Middle section of a micro servo housing. Datum: output axis, z = 0 at the servo's bottom face, x toward the motor; mm.

- Covers meet it at z 4.1 (outline 16.5 × 8.3) and z 10.3 (16.4 × 8.2), located within 0.02.
- 1 mm screws pass at (-3.1, ±3) and (11.1, -3).
- Motor Ø6 × 8 at x 8.08, face at z 8.75; its Ø1.72 pinion passes upward.
- Potentiometer Ø6 × 2.2, flat at x 2.7, top at z 8.25; Ø0.8 shaft turns at x 0.
- Fixed Ø0.8 pin at x 4.15, foot at z 7.25.
- Ø6.74 wheels start at z 9 (x 4.15) and z 10.15 (x 0), each with 0.1 float beneath.
- Board top at z 4.1; Ø1 edge notches at (3.7, ±3.35).
- Three 0.75 wires bend over a neighbour's R2.05 anvil, centred x -2.05, z 1, in a 2.6-wide open notch. Hold them against tugs.
- Axles press sideways with up to 8 N. Dry dust.
- 200,000 a year.

Everything hangs on the distance between the two axles, so one moulding holds both seats, on the same half of the mould. PA6 fills the 0.6 mm walls. The case is cored from both ends and parted at z 4.1, where it is widest.

A sunk deck carries the axles. The pin's seat is 0.77 mm, a 0.03 mm press. The shaft runs in a 0.83 mm bore with about 1.6 mm of bearing, so 8 N gives 8 / (0.8 × 1.6) = 6 MPa. Bosses end at z 8.9 and 10.05 to leave the float.

The motor seats against a 0.5 mm bridge, centred by four ribs in a 6.2 mm pocket that leaves room for adhesive. The potentiometer's pocket has a matching flat. Two 2 mm cores keep the walls between the pockets even.

Ribs seat the board, and two run on into its notches. Stepped lips 0.5 mm high locate the covers. At the lead end hangs a guard whose R2.55 jaw leaves 0.5 mm over the anvil, squeezing the wires by a third.

The part in CadQuery (millimetres):

```python
"""Middle case, built in its place in the servo: the origin is on the output axis at the bottom face, z up, x toward the motor."""

import math
import cadquery as cq

CASE_THICK, CASE_LENGTH, LEAD_END = 8, 16.2, 4.1
CORNER_R, EDGE_R, DRAFT = 0.5, 0.2, 0.75
LOWER_SEAM = 4.1
UPPER_SEAM = 10.3
HIGH_DECK = 17.1
WALL, INSIDE_R = 0.6, 0.15
LIP_HIGH = 0.5
LIP_THICK = 0.28
LIP_END = 0.2
LEAD_IN = 0.1  # chamfer on bores, lips and shaft ends
CLEARANCE = 0.15
AXIAL_PLAY = 0.1  # at each of the three thrust faces of a stack of gears, whose four heights are held to 0.05 each
GUARD_WIDE, GUARD_LONG, GUARD_PROUD = 3.9, 2.8, 0.65
WINDOW_WIDE, WINDOW_HIGH = 2.6, 1.9
GUARD_PLAY = 0.04
GRIP_GAP = 0.5
JAW_X = -3.15
SCREW_INSET = 1
SCREW_HOLE_D = 1.1
POST_R = 1
STAGES = [(0.15, 9, 45, 0.3, 1.72, 6.74), (0.15, 12, 44, 0.25, 2.16, 6.74), (0.2, 9, 32, 0.4, 2.32, 6.76), (0.25, 8, 25, 0.45, 2.62, 6.62)]
PIN_X, MOTOR_CENTRES = 4.15, 3.93  # from the output axis to the pin, and on to the motor
GEAR_Z, FACES = (9, 10.15, 11.1, 12.7), (0.8, 0.6, 1.25, 2.8)  # undersides and widths of the four wheels
AXLE_D, GEAR_BORE_D, THRUST_D, HUB_HIGH = 0.8, 0.83, 1.3, 0.1
SHAFT_BOSS_D = 2.6
PIN_LONG = 10
PIN_SEAT_DEEP = 1.5
PRESS = 0.03  # on the pin and on the motor's and the potentiometer's shaft
MOTOR_D = 6
MOTOR_LONG = 8
DECK_THICK, MOTOR_HOLE_D, RIB_WIDE, RIB_PLAY, CORE_D, CORE_X, CORE_Y = 0.5, 2.2, 0.6, 0.02, 2, 4, 2.45
POT_D, POT_HIGH, POT_FLAT_X = 6, 2.2, 2.7
POCKET_PLAY = 0.2  # on the diameter, for the adhesive
BOARD_WIDE = 6.7
BOARD_THICK = 0.4
BOARD_NOTCH_X, BOARD_KEY_DEEP = 3.7, 0.33
RESTS = [(-1.85, 2.9), (BOARD_NOTCH_X, 2.55)]  # place and inner edge of the ribs above the board
LEAD_PITCH = 0.8
LEAD_WAY = [(-4.35, -2), (-3.7, -8), (-4, -16)]
LEAD_BEND_R = 2.3
SLOPE = math.tan(math.radians(DRAFT))
MOTOR_END = CASE_LENGTH - LEAD_END
MOTOR_X = PIN_X + MOTOR_CENTRES
SCREW_Y = CASE_THICK / 2 - SCREW_INSET
TOP_SCREWS = [(SCREW_INSET - LEAD_END, y) for y in (-SCREW_Y, SCREW_Y)]
BOTTOM_SCREW = (MOTOR_END - SCREW_INSET, -SCREW_Y)
SCREWS = [*TOP_SCREWS, BOTTOM_SCREW]
MOTOR_Z = WALL + CLEARANCE
DECK_TOP = MOTOR_Z + MOTOR_LONG  # the gear deck is level with the motor's face
DECK_UNDER = DECK_TOP - DECK_THICK
POT_Z = DECK_UNDER - POT_HIGH
BOARD_Z = LOWER_SEAM - BOARD_THICK
LEAD_BEND = (LEAD_WAY[0][0] + LEAD_BEND_R, BOARD_Z - LEAD_PITCH / 2 - LEAD_BEND_R)  # x and z of its centre
PIN_Z = DECK_TOP - PIN_SEAT_DEEP


def level(z, x=0.0):
    return cq.Workplane("XY", origin=(x, 0, z))


def swell(z):
    """How far the drafted sides at height z stand outside the plan at the servo's top, z 17.1. The case is widest at the lower seam."""
    return (HIGH_DECK - LOWER_SEAM - abs(z - LOWER_SEAM)) * SLOPE


def case_plan(z, inset=0.0):
    """The outline of the case at height z, or a line so far inside it."""
    out = swell(z) - inset
    radius = max(CORNER_R + out, EDGE_R + INSIDE_R / 2)
    return (
        level(z, CASE_LENGTH / 2 - LEAD_END)
        .rect(CASE_LENGTH + 2 * (out - radius), CASE_THICK + 2 * (out - radius))
        .offset2D(radius)
    )


def corner_plan(z, radius):
    """The corners of the case round the screws, each out past both faces."""
    reach = 2
    return (
        level(z)
        .pushPoints([(x + math.copysign(reach, x), y + math.copysign(reach, y)) for x, y in SCREWS])
        .rect(2 * reach, 2 * reach)
        .offset2D(radius)
    )


def rims(part, z, radius):
    """The round edges of this radius at height z."""
    return part.edges("%CIRCLE").filter(lambda e: abs(e.radius() - radius) < 0.004 and abs(e.Center().z - z) < 1e-4)


def flared(points, length, width, top):
    """Blocks that have this size at the lower seam and widen by the draft up to their top."""
    out = (top - LOWER_SEAM) * SLOPE
    return (
        level(top)
        .pushPoints(points)
        .rect(length + 2 * out, width + 2 * out)
        .extrude(LOWER_SEAM - top, taper=DRAFT)
    )


def room(seam, floor):
    """The drafted room of a case part between the screw posts, from its seam to its floor or ceiling, with rounded corners."""
    hollow = case_plan(seam, WALL).extrude(floor - seam, taper=DRAFT)
    posts = corner_plan(floor, POST_R + abs(floor - seam) * SLOPE).extrude(seam - floor, taper=DRAFT)
    return hollow.cut(posts).faces(">Z" if floor > seam else "<Z").edges().fillet(INSIDE_R)


def lip(seam, side):
    """The lip of the middle case above (side 1) or below (side -1) a seam, with a lead-in on its outer edge."""
    return (
        case_plan(seam, WALL - LIP_THICK)
        .extrude(side * LIP_HIGH)
        .faces(">Z" if side > 0 else "<Z")
        .edges()
        .chamfer(LEAD_IN)
        .cut(case_plan(seam, WALL).extrude(side * LIP_HIGH))
        .cut(corner_plan(seam, POST_R + LIP_END).extrude(side * LIP_HIGH))
    )


def middle_case_skin():
    """The outer body of the middle case, with the sunk gear deck and the seats of both axles."""
    pin_boss, shaft_boss, pin_seat = GEAR_Z[0] - AXIAL_PLAY, GEAR_Z[1] - AXIAL_PLAY, (AXLE_D - PRESS) / 2
    first_room, second_room = [wheel_tip_d / 2 + LEAD_IN for *_, wheel_tip_d in STAGES[:2]]
    first_gear = level(DECK_TOP, PIN_X).circle(first_room).extrude(shaft_boss - DECK_TOP)
    skin = case_plan(LOWER_SEAM).extrude(UPPER_SEAM - LOWER_SEAM, taper=DRAFT)
    # room over the deck, with the screw posts eased round the second gear
    skin = (
        skin.cut(room(UPPER_SEAM, DECK_TOP))
        .cut(level(shaft_boss - CLEARANCE).circle(second_room).extrude(FACES[1]))
        .union(lip(UPPER_SEAM, 1))
    )
    # bridge beyond the first gear, against which the motor seats
    bridge = (
        case_plan(DECK_TOP, WALL / 2)
        .extrude(DECK_THICK)
        .intersect(
            level(DECK_TOP, MOTOR_X - MOTOR_D / 2 + WALL)
            .box(CASE_LENGTH, CASE_THICK, DECK_THICK, centered=(False, True, False))
        )
        .cut(first_gear)
    )
    skin = skin.union(bridge)
    # thrust boss under the first gear, with the seat of the pin
    skin = (
        skin.union(level(DECK_TOP, PIN_X).circle(THRUST_D / 2 + LEAD_IN).extrude(pin_boss - DECK_TOP))
        .cut(level(PIN_Z, PIN_X).circle(pin_seat).extrude(PIN_LONG))
    )
    skin = rims(skin, pin_boss, pin_seat).chamfer(LEAD_IN)
    # lower bearing of the output: a boss, eased round the first gear, whose top also carries the second gear
    bearing = level(DECK_TOP).circle(SHAFT_BOSS_D / 2).extrude(shaft_boss - HUB_HIGH - DECK_TOP).cut(first_gear)
    return (
        skin.union(bearing)
        .union(level(shaft_boss).circle(THRUST_D / 2).extrude(-HUB_HIGH))
        .cut(level(shaft_boss).circle(GEAR_BORE_D / 2).extrude(DECK_UNDER - shaft_boss))
    )


motor_seat, rib_end = (MOTOR_D + RIB_PLAY) / 2, LOWER_SEAM + WALL
end_face, tongue_wide = -LEAD_END - swell(LOWER_SEAM), WINDOW_WIDE - 2 * GUARD_PLAY
rib_long, rib_centre = WALL + 2 * LEAD_IN, motor_seat + WALL / 2
jaw_root_long = JAW_X - end_face - WALL / 2
tongue_long = JAW_X - end_face + GUARD_PROUD / 2

guard_plan = (
    cq.Sketch()
    .push([(end_face - (GUARD_PROUD + GUARD_PLAY) / 2, 0)])
    .rect(GUARD_PROUD - GUARD_PLAY, GUARD_WIDE)
    .reset()
    .vertices("<X")
    .fillet(EDGE_R)
)
# the plate outside the bottom cover, with the window in its rear edge
guard = (
    level(LOWER_SEAM)
    .placeSketch(guard_plan)
    .extrude(-GUARD_LONG, taper=DRAFT)
    .cut(level(WINDOW_HIGH, JAW_X - LEAD_END / 2).rect(LEAD_END, WINDOW_WIDE).extrude(-GUARD_LONG))
)
# the tongue that closes the cover's notch; its hollow is the jaw that presses the lead on the anvil
guard = (
    guard.union(level(LOWER_SEAM, JAW_X - tongue_long / 2).rect(tongue_long, tongue_wide).extrude(WINDOW_HIGH - LOWER_SEAM))
    .cut(cq.Workplane("XZ").moveTo(*LEAD_BEND).circle(LEAD_BEND_R + GRIP_GAP / 2).extrude(WINDOW_WIDE / 2, both=True))
)

case = middle_case_skin().cut(room(LOWER_SEAM, POT_Z))
# the motor's pocket; four ribs centre the motor in it, and three run on down the walls to a lead-in
pocket = (
    level(POT_Z, MOTOR_X)
    .circle((MOTOR_D + POCKET_PLAY) / 2)
    .extrude(DECK_TOP - POT_Z)
    .cut(level(POT_Z, MOTOR_X).polarArray(rib_centre, 0, 360, 4).rect(rib_long, RIB_WIDE).extrude(DECK_TOP - POT_Z))
)
wall_ribs = (
    level(POT_Z, MOTOR_X)
    .polarArray(rib_centre, -90, 180, 3)
    .rect(rib_long, RIB_WIDE)
    .extrude(rib_end - POT_Z, taper=DRAFT)
)
rib_foot = cq.Vector(MOTOR_X, 0, rib_end)
case = (
    case.cut(pocket)
    .union(wall_ribs)
    .cut(cq.Workplane(obj=cq.Solid.makeCone(motor_seat + (DECK_TOP - rib_end) * SLOPE, motor_seat, DECK_TOP - rib_end, rib_foot)))
    .cut(cq.Workplane(obj=cq.Solid.makeCone(motor_seat + 3 * LEAD_IN, motor_seat, WALL, rib_foot)))
)
# cable guard, and the pad on the end wall from which it hangs
case = case.union(flared([(JAW_X - jaw_root_long / 2, 0)], jaw_root_long, tongue_wide, POT_Z)).union(guard)
# keyed pocket of the potentiometer, and two cores that keep the walls even
pot_pocket = (
    level(POT_Z)
    .circle((POT_D + POCKET_PLAY) / 2)
    .extrude(POT_HIGH)
    .cut(level(POT_Z, POT_FLAT_X + POCKET_PLAY / 2).box(POT_D, 2 * POT_D, POT_HIGH, centered=(False, True, False)))
)
case = (
    case.cut(pot_pocket)
    .cut(level(POT_Z).pushPoints([(CORE_X, -CORE_Y), (CORE_X, CORE_Y)]).circle(CORE_D / 2).extrude(POT_HIGH))
)
# ribs on which the board is seated; two of them run on as keys into its notches
outer = CASE_THICK / 2 - WALL / 2
for x, inner in RESTS:
    places = [(x, side * (inner + outer) / 2) for side in (-1, 1)]
    case = case.union(flared(places, RIB_WIDE, outer - inner, DECK_UNDER))
key_inner = BOARD_WIDE / 2 - BOARD_KEY_DEEP
case = case.union(
    level(LOWER_SEAM)
    .pushPoints([(BOARD_NOTCH_X, side * (key_inner + outer) / 2) for side in (-1, 1)])
    .rect(RIB_WIDE, outer - key_inner)
    .extrude(-BOARD_THICK)
)
# gap in the bridge for the motor pinion, lead-in for the potentiometer shaft
case = case.cut(level(DECK_TOP, MOTOR_X).circle(MOTOR_HOLE_D / 2).extrude(DECK_THICK))
case = rims(case, DECK_UNDER, GEAR_BORE_D / 2).chamfer(2 * LEAD_IN)
case = case.union(lip(LOWER_SEAM, -1))
# screw holes
case = case.cut(level(LOWER_SEAM).pushPoints(SCREWS).circle(SCREW_HOLE_D / 2).extrude(UPPER_SEAM - LOWER_SEAM))

result = case
```
